This is the outer link of a robot arm. It runs from a coupling sleeve to the wrist housing, on parallel axes 88 mm apart.

Datum: end face of the sleeve, z along the arm, x toward the wrist's axis.
- Sleeve: Ø66, with a Ø58 socket open well past 15 mm. At z -8 it has six countersunk M4 holes every 60° from 30°, and a Ø4 pin hole at 0°.
- Wrist housing: at x 88 its shoulder lies at z 184. From there a Ø57.92 spigot points down, 15 long, with M4 threads and a Ø4 pin at z 176, at the same angles.
- The tool head swings about an axis that runs along x, at y 0, z 227: keep 85 mm clear of it, out to x 45.

Three 1.8 mm wires pass inside and must be reachable at the bend; a colleague will make a lid for your opening. Load: 120 Nm bending in any plane. 150 a year, on show.

The link must step 88 mm sideways round the swinging head, carry wires and look finished. A smooth S-shaped shell does that, and sand casting in A356 makes it with one core at this number. Link ends, recess and holes are machined, and the outside is painted.

It starts as a 15 mm spigot, Ø57.92 and bored Ø45, and ends in a Ø58 socket. Both are bonded, with screws and a pin for the angle.

At the waist the section is 52 by 39.5 mm with 4 mm walls. As a closed ellipse it has a modulus of 4,500 mm³ in its weaker plane, so 120 Nm gives 26 MPa. The openings raise that, so the first casting gets a load test.

The back has a recess 30 mm wide and 5.5 mm deep for the lid. Under it a 4 mm wall stays, with two windows 20 mm wide for threading the wires. The bridge beyond each window takes one M2.5 lid screw.

The model, in build123d:

```python
"""Forearm. The sleeve's end face, z 0 in the brief, lies at z 181 here; x is the same."""

import functools
import math
from collections import namedtuple
from dataclasses import dataclass
from build123d import *

FOREARM = 408
WRIST_STEP, J5_SEAM = 88, 45       # aside from the sleeve's axis: the wrist's spigot, and the seam between wrist and tool head
FIT = 0.03
SLIP = 0.08
DOWEL_GRIP = 0.02
LEAD_IN = 0.4
CLEAR = {2: 2.4, 2.5: 2.9, 3: 3.4, 4: 4.5, 5: 5.5, 6: 6.6, 8: 9}
HEAD = {2: 3.8, 2.5: 4.5, 3: 5.5, 4: 7, 5: 8.5, 6: 10}


def circle(pcd, angles):
    return [(pcd / 2 * math.cos(math.radians(a)), pcd / 2 * math.sin(math.radians(a))) for a in angles]


def spaced(count, first):
    return [first + k * 360 / count for k in range(count)]


@dataclass(eq=False)
class Drive:
    """One size of joint. Its z is the axis, 0 at the seam."""
    name: str
    gear_size: int
    ratio: int
    screw: float          # thread of the neck, spline and mounting screws
    dowel: tuple          # diameter, length
    flange: tuple         # diameter, thickness
    pilot_d: float        # spigot that centres the next link
    neck: tuple           # bolt circle, count, screw length
    output: tuple         # bolt circle, count, thread, screw length
    unit: tuple           # gear unit: diameter, length
    race: tuple           # inner ring of its crossed roller bearing: diameter, width
    spline: tuple         # circular spline: pitch diameter, width, pilot, bolt circle, screw length
    plate: tuple          # gear plate: diameter, thickness
    mount: tuple          # bolt circle, places, screw length
    cup: tuple            # motor cup: diameter, flange, bottom
    bulkhead_t: float
    stator: tuple         # diameter, bore, stack, end turns
    bearing: tuple        # number, bore, outside, width, land of the inner ring
    seal: tuple           # input seal: bore, outside
    shaft: tuple          # bore, rotor seat, depth of the flat
    circlip: tuple        # DIN 471: groove, thickness, radial width
    tube: tuple           # cable tube: diameter, bore
    tube_bearing: tuple   # number, bore, outside, width
    brake: tuple          # diameter, width, bolt circle, screw length, N m
    encoder_d: float
    board: tuple          # diameter, centre hole, pillar height
    phases: tuple         # the motor's cores: distance from the axis, pitch and diameter of their holes in the board, diameter of a core
    cup_screws: tuple     # where the first of the two lies, length
    wire_d: float
    rotor_recess: tuple = (0, 0)   # in both faces of the rotor, whose rim reaches out past its hub: diameter, depth
    plate_trough: float = 0        # how deep the gear plate's spigot is hollowed for the front end turns

    def __post_init__(self):
        self.z_race = -self.flange[1] + RACE_RECESS
        self.z_spline = self.z_race - self.unit[1]
        self.z_plate = self.z_spline - self.plate[1]
        self.z_bulkhead = self.z_plate - self.cup[1]
        self.z_seat = self.z_bulkhead - self.bulkhead_t
        self.z_stack = self.z_plate - CUP_PILOT + self.plate_trough - 0.5 - self.stator[3]
        self.z_collar = self.z_stack - self.stator[2] + self.rotor_recess[1]
        self.z_floor = self.z_stack - self.stator[2] - self.stator[3] - 1
        self.z_cup = self.z_floor - self.cup[2]
        self.z_brake = self.z_cup - self.brake[1]
        self.z_board = self.z_brake - self.board[2]
        self.z_seal = self.z_spline - SPLINE_PILOT - OIL_SEAL[1]
        self.z_front_bearing = self.z_seal - self.bearing[3]
        self.z_rear_bearing = self.z_cup + LIP + WAVE_SPRING
        self.z_circlip = self.z_spline + self.spline[1]
        self.z_shaft = (self.z_circlip + self.circlip[1] + 2, self.z_brake + self.tube_bearing[3] + 0.5)
        self.z_motor_ring = self.z_brake - RING_GAP
        self.z_output_ring = self.z_motor_ring - RING_T - 2 * RING_GAP - SENSOR_T
        self.end_d, self.tail_d, self.hub_d = self.bearing[1] - 1, self.tube_bearing[2] - 1, self.tube_bearing[2] + 5
        self.boss_d = self.bearing[2] + 3
        self.tube_seat = self.tube_bearing[1]
        self.neck_angles = spaced(self.neck[1], 180 / self.neck[1])
        self.notch_w = HEAD[self.screw] + 0.6
        self.neck_holes = circle(self.neck[0], self.neck_angles)
        self.neck_dowel = circle(self.neck[0], [720 / self.neck[1]])
        self.neck_thread = self.neck[2] - self.flange[1] + 1
        self.output_holes = circle(self.output[0], spaced(self.output[1], 180 / self.output[1]))
        self.spline_holes = circle(self.spline[3], spaced(self.mount[1], 90))
        step = 360 / self.mount[1]
        places = circle(self.mount[0], spaced(self.mount[1], (90 + step / 2) % step))
        self.mount_dowel, self.mount_holes = places[:1], places[1:]
        self.mount_spot = self.mount[0] - self.cup[0] + 0.9
        self.spline_sink = self.screw + 0.3
        self.cup_holes = circle(self.plate[0] - 5.5, spaced(2, self.cup_screws[0]))
        self.brake_holes = circle(self.brake[2], spaced(3, 30))
        self.pillar_holes = circle(self.brake[2], spaced(3, 60))
        self.lead_r, self.lead_hole = self.brake[2] / 2 - 0.5, self.phases[3] + 0.5
        self.lead_holes = circle(2 * self.lead_r, (BRIDGE - LEAD_SPREAD, BRIDGE, BRIDGE + LEAD_SPREAD))
        self.head_holes = [tuple(Vector(self.brake[2] / 2 - 1, y).rotate(Axis.Z, READ_HEAD))[:2] for y in (-4, 4)]


RACE_RECESS = 1
SPLINE_PILOT = 2
CUP_PILOT = 1.5
LIP = 1.2
WAVE_SPRING = 0.8
OIL_SEAL = (3, 3)                  # radial height at the output, and width
BRIDGE = 120
READ_HEAD = 225
LEAD_SPREAD = 15                   # degrees between the motor's cores
RING_T = 3
RING_GAP = 0.5
SENSOR_T = 1.5
SMALL_SCREW = 2.5
SMALL = Drive("Small", 14, 100, screw=2.5, dowel=(2.5, 8), flange=(68, 4.5), pilot_d=54, neck=(62, 6, 10), output=(30, 8, 3, 8),
              unit=(55, 29), race=(38, 9), spline=(35.6, 6, 40, 49, 14), plate=(62, 6.5), mount=(55, 6, 12), cup=(50, 2.5, 5), bulkhead_t=4.5,
              stator=(45, 27, 12, 3.5), bearing=(6802, 15, 24, 5, 17.9), seal=(17, 22), shaft=(11, 17.5, 0.6), circlip=(13.4, 1, 2.1),
              tube=(10, 7), tube_bearing=(679, 9, 14, 4.5), brake=(48, 10, 41, 12, 0.4), encoder_d=26, board=(49, 10, 12),
              phases=(20, 9, 1.15, 2.1), cup_screws=(15, 8), wire_d=1.8)
LINK_D, SPIGOT_D, SPIGOT_BORE = 66, 58, 45
BAND_W = 16
LINK_SCREW, LINK_ANGLES = (4, 10), spaced(6, 30)
LINK_DOWEL, LINK_DOWEL_AT = (4, 10), [0]
LINK_SINK_D = 9.7
SPIGOT_L = 15


@dataclass(eq=False)
class Housing:
    """A barrel along -z from the seam, with a neck toward +x that flows into it."""
    drive: Drive
    barrel: tuple         # diameter at the seam, at the rim, length
    wall: float
    neck: tuple           # diameter, distance from the seam, length from the barrel's axis
    blend: tuple          # how far it runs along the barrel toward seam and rim, and degrees round it
    on: Drive = None      # the drive whose flange carries the neck
    spigot: float = 0     # or the length of a spigot
    inset: float = 4      # of the cover's screws from the rim
    turn: float = 90      # where the first of them lies, from the neck
    hub: bool = False     # it holds no drive, and is screwed to a flange at its seam
    clock: float = 0      # how far that flange's holes are turned
    pry: float = None     # where its rim has a flat to prise the cover off at, from the neck

    def radius(self, z):
        front, rear, length = self.barrel
        return (front - (front - rear) * (0.25 * -z / length + 0.75 * (z / length) ** 2)) / 2

    @property
    def neck_plane(self):
        return Plane((self.neck[2], 0, -self.neck[1]), x_dir=(0, 0, -1), z_dir=(-1, 0, 0))

    @property
    def pry_place(self):
        return Rot(0, 0, self.pry) * Pos(self.barrel[1] / 2 - PRY_FLAT[0], 0)

    @property
    def cover_holes(self):
        return circle(self.barrel[1] - 2 * self.inset, spaced(COVER_SCREWS, self.turn))


COVER_SCREWS = 3
PRY_FLAT = (0.7, 3)                # depth and height
WRIST = Housing(SMALL, (75, 68, 91), 3.2, (67, WRIST_STEP - J5_SEAM, 43), (40, 43, 78), spigot=SPIGOT_L, pry=45)
COUPLING_TOP = 181
BAND_Z = FOREARM - WRIST.neck[2] - BAND_W
FOREARM_SKIN = [(COUPLING_TOP, -33, COUPLING_TOP, 33, 66), (190, -33, 182, 37, 66), (199, -30.5, 183.5, 42, 65), (210, -22.5, 185.5, 47, 63),
                (216.5, -9, 188, 52, 60), (218, 6, 191, 58, 57), (220, 23, 196, 65, 54), (226, 37, 205, 74.5, 52), (236, 46, 220, 84.5, 52),
                (251, 52, 240, 92, 52), (273, 55.5, 269, 95, 52), (297, 55.5, 296, 95, 52), (314, 55.5, 316, 95.5, 54),
                (325, 55, 327, 100, 57), (334, 55, 335, 110, 62), (340, 55, 340.5, 118.5, 65), (344, 55, 344, 121, 66), (BAND_Z, 55, BAND_Z, 121, 66)]
FOREARM_ROOM = [(179, -21, 179, 21, 42), (191, -26, 185, 28, 53), (202, -23.5, 188, 40, 55), (211, -10, 191.5, 49, 52), (214, 6, 194.5, 56, 49),
                (216, 24, 199.5, 63, 46), (222.5, 39, 208, 71.5, 44), (234, 49.5, 222, 81, 44), (250, 56, 241, 88, 44), (273, 59.5, 269, 91, 44),
                (297, 59.5, 296, 91, 44), (315, 59.5, 317, 91.5, 46), (327, 59.5, 329.5, 96, 49), (337, 60, 338.5, 106, 51),
                (345, 61, 345, 113, 52), (353, 62, 353, 114, 52)]
BACK_W = 30
BACK_T = 5.5
BACK_LEDGE = 4
BACK_ENDS = (166, 323)             # ends of the lid's recess, along the line at 45 degrees that its outline is laid out on
BACK_SCREWS, BACK_BRIDGE, BACK_WINDOW = (8, 12), 12, 20   # the sections at which it is screwed
BACK_SILL = 14                     # from the cover's lower end to the first window
LEDGE_ENDS, LEDGE_RUN_OUT = (125, 345), ((12, 177), (113, 354))   # the wall under the cover goes on past both its ends, to these places
Via = namedtuple("Via", "r z")     # a point through which an arc runs between its neighbours


def broken(points):
    """A profile of (r, z) points; a third number chamfers that corner."""
    out = []
    for k, p in enumerate(points):
        if len(p) == 2:
            out.append(p)
            continue
        for q in (points[k - 1], points[(k + 1) % len(points)]):
            f = p[2] / math.dist(p[:2], q[:2])
            out.append((p[0] + (q[0] - p[0]) * f, p[1] + (q[1] - p[1]) * f))
    return out


def half_section(points):
    points = broken(points)
    ring = [(Vector(p[0], 0, p[1]), isinstance(p, Via)) for p in points + points[:1]]
    edges = []
    for k, ((a, a_via), (b, b_via)) in enumerate(zip(ring, ring[1:])):
        if b_via:
            edges.append(Edge.make_three_point_arc(a, b, ring[k + 2][0]))
        elif not a_via:
            edges.append(Edge.make_line(a, b))
    return Face(Wire(edges))


def hoop(points):
    return Wire([Edge.make_spline(points, periodic=True, parameters=list(range(len(points) + 1)))])


def level(z, up=1):
    """The plane at height z whose normal looks out of the metal."""
    return Plane((0, 0, z), x_dir=(1, 0, 0), z_dir=(0, 0, up))


def radial(z, d, angles=LINK_ANGLES):
    """Places round a link end, each looking outward."""
    return [Plane((x, y, z), z_dir=(x, y, 0)).location for x, y in circle(d, angles)]


class Drilled(BasePartObject):
    """A hole from the current place along -z, as steps of (diameter, depth), that ends in a drill's point unless flat."""

    def __init__(self, *steps, flat=False, above=0.0, mode=Mode.SUBTRACT):
        points, top = [(0, above)], above
        for d, depth in steps:
            points += [(d / 2, top), (d / 2, -depth)]
            top = -depth
        points.append((0, top - (0 if flat else 0.3 * steps[-1][0])))
        super().__init__(Solid.revolve(half_section(points), 360, Axis.Z), mode=mode)


class Sunk(BasePartObject):
    """A clearance hole with a countersink of 90 degrees."""

    def __init__(self, size, sink_d, depth, mode=Mode.SUBTRACT):
        r = CLEAR[size] / 2
        points = [(0, 0), (sink_d / 2, 0), (r, r - sink_d / 2), (r, -depth), (0, -depth)]
        super().__init__(Solid.revolve(half_section(points), 360, Axis.Z), mode=mode)


def socket_holes(z, place=Location()):
    """The holes round a link's socket, for its screws and its dowel."""
    with BuildPart() as holes:
        with Locations(*(place * p for p in radial(z, LINK_D))):
            Sunk(LINK_SCREW[0], LINK_SINK_D, 6, Mode.ADD)
        with Locations(*(place * p for p in radial(z, LINK_D, LINK_DOWEL_AT))):
            Drilled((LINK_DOWEL[0] + FIT, 6), flat=True, mode=Mode.ADD)
    return holes.part


def spigot_holes(z, place=Location()):
    with BuildPart() as holes:
        for angles, d in ((LINK_ANGLES, LINK_SCREW[0]), (LINK_DOWEL_AT, LINK_DOWEL[0] - DOWEL_GRIP)):
            with Locations(*(place * p for p in radial(z, SPIGOT_D, angles))):
                Drilled((d, (SPIGOT_D - SPIGOT_BORE) / 2 + 1), flat=True, mode=Mode.ADD)
    return holes.part


def mouth(d, z, up=1):
    """The section of a lead-in chamfer at the mouth of a bore."""
    return half_section([(0, z), (d / 2 + LEAD_IN, z), (d / 2 - 1, z - up * (LEAD_IN + 1)), (0, z - up * (LEAD_IN + 1))])


def spigot_section(length, z=0, up=1):
    return [(0, z), ((SPIGOT_D - SLIP) / 2, z), ((SPIGOT_D - SLIP) / 2, z + up * length, LEAD_IN), (0, z + up * length)]


def forearm_loft(rows):
    hoops = []
    for z0, x0, z1, x1, width in rows:
        middle, half = Vector(x0 + x1, 0, z0 + z1) / 2, Vector(x1 - x0, 0, z1 - z0) / 2
        hoops.append(hoop([middle - half * c + Vector(0, width / 2 * s, 0) for c, s in circle(2, spaced(24, 0))]))
    return Solid.make_loft(hoops)


@functools.cache
def forearm_skin():
    return forearm_loft(FOREARM_SKIN)


def back_point(k, depth=0.0):
    """The place on the forearm's back at section k, so far under the skin, looking outward."""
    before, here, after = (Vector(r[3], 0, r[2]) for r in (FOREARM_SKIN[max(k - 1, 0)], FOREARM_SKIN[k], FOREARM_SKIN[k + 1]))
    along = ((after - here).normalized() + ((here - before).normalized() if k else Vector())).normalized()
    out = Vector(along.Z, 0, -along.X)
    return Plane(here - out * depth, x_dir=(0, 1, 0), z_dir=out)


BACK_PLANE = Plane((0, 0, 0), x_dir=(1, 0, 1), z_dir=(1, 0, -1))


def back_patch(depth, width, ends=BACK_ENDS, run_out=()):
    """What lies outside a floor so far under the forearm's back, within an outline with round ends."""
    line = [back_point(k, depth).origin for k in (1, 3, 5, *range(6, 16))]
    if run_out:
        line[0], line[-1] = (Vector(x, 0, z) for x, z in run_out)
    far = [line[-1] + Vector(40, 0, -40), line[0] + Vector(100, 0, -100)]
    with BuildPart() as patch:
        side = Face(Wire([Edge.make_spline(line), *Wire.make_polygon([line[-1], *far, line[0]], close=False).edges()]))
        extrude(side, amount=BACK_W, both=True)
        with BuildSketch(BACK_PLANE):
            with Locations((sum(ends) / 2, 0)):
                RectangleRounded(ends[1] - ends[0], width, 0.4 * width)
        extrude(amount=-FOREARM, mode=Mode.INTERSECT)
    return patch.part


def back_windows():
    """Where the windows under the cover begin and end; the bridge beyond each takes one of its screws."""
    bridges = [BACK_PLANE.to_local_coords(back_point(k, BACK_T + BACK_LEDGE / 2).origin).X for k in BACK_SCREWS]
    edges = [BACK_ENDS[0] + BACK_SILL, *(b + way * BACK_BRIDGE / 2 for b in bridges for way in (-1, 1))]
    return list(zip(edges[::2], edges[1::2]))


def forearm_rooms():
    """The passage, the recess for the cover, and the windows between them."""
    passage = forearm_loft(FOREARM_ROOM) - back_patch(BACK_T + BACK_LEDGE, BACK_W + 2 * BACK_LEDGE, LEDGE_ENDS, LEDGE_RUN_OUT)
    return [passage, back_patch(BACK_T, BACK_W), *(back_patch(BACK_T + 2 * BACK_LEDGE, BACK_WINDOW, ends) for ends in back_windows())]


top = BAND_Z + BAND_W
with BuildPart() as part:
    add(forearm_skin())
    revolve(half_section(spigot_section(SPIGOT_L, COUPLING_TOP, -1)), Axis.Z)
    with Locations((WRIST_STEP, 0, BAND_Z - 1)):
        Cylinder(LINK_D / 2 - 0.2, BAND_W + 1, align=(Align.CENTER, Align.CENTER, Align.MIN))
    for room in forearm_rooms():
        add(room, mode=Mode.SUBTRACT)
    with Locations(level(COUPLING_TOP - SPIGOT_L, -1)):
        Drilled((SPIGOT_BORE, SPIGOT_L + 3), flat=True)
    with Locations((WRIST_STEP, 0, top)):
        Drilled((SPIGOT_D, SPIGOT_L + 0.5), flat=True)
    add(Pos(WRIST_STEP, 0) * Solid.revolve(mouth(SPIGOT_D, top), 360, Axis.Z), mode=Mode.SUBTRACT)
    add(spigot_holes(COUPLING_TOP - BAND_W / 2), mode=Mode.SUBTRACT)
    add(socket_holes(top - BAND_W / 2, Pos(WRIST_STEP, 0)), mode=Mode.SUBTRACT)
    with Locations(*(back_point(k, BACK_T) for k in BACK_SCREWS)):
        Drilled((SMALL_SCREW, BACK_LEDGE + 1.5), flat=True, above=1)

result = part.part
```
